- Closes the rear of a welded 150 litre spray tank and carries its level gauge. 10 a year.
- Datum: the tank's underside, on its centreline.
- It stands between two polypropylene side walls with inner faces 300 mm apart, and under a top sheet whose underside is at 465 mm. It is welded to both.
- The tank's floor meets it with its upper face at 33 mm.
- The gauge has two 11.8 mm spigots, 60 mm left of the centreline seen from behind, at heights of 46 and 454 mm.
- Nothing braces it between the side walls.
- Up to 0.45 m of liquid, standing for days; spray chemicals and sun.

The neighbours settle the outline, 300 x 465 mm, and the material: PP welds only to PP, and it stands the chemicals. Sun makes plain PP brittle, so the sheet must be a UV-stabilised grade. What remains is the thickness.

At the bottom the liquid presses with about 4.5 kPa. A strip held at both side walls bends with 0.0045 x 300² / 12 = 34 N mm per mm of height. In 8 mm sheet that is 3.2 MPa; in 5 mm it would be 8.1 MPa, too much for PP that creeps under a standing load. So it is 8 mm, and needs no ribs.

The laser cuts the outline and both 12 mm gauge holes in one go. The lower hole's edge lies 7 mm above the floor, which leaves room for the floor's weld.

The part in FreeCAD (millimetres):

```python
"""Tank rear end. With the holes for the sight gauge."""

import FreeCAD as App
import Part
from FreeCAD import Vector

TANK_W, TANK_H, TANK_T = 310, 470, 5
TANK_END_T = 8
FLOOR_W = TANK_W - 2 * TANK_T
GAUGE_X = 60
GAUGE_Z = (46, 454)
GAUGE_HOLE = 12


def tank_wall(wide, thickness):
    """y is up from the tank's underside."""
    return Part.makeBox(wide, TANK_H - TANK_T, thickness, Vector(-wide / 2, 0, 0))


def make_tank_end():
    return tank_wall(FLOOR_W, TANK_END_T)


end = make_tank_end()
holes = [
    Part.makeCylinder(GAUGE_HOLE / 2, TANK_END_T + 2, Vector(-GAUGE_X, z, -1))
    for z in GAUGE_Z
]
end = end.cut(holes)

result = end
Part.show(result)
```
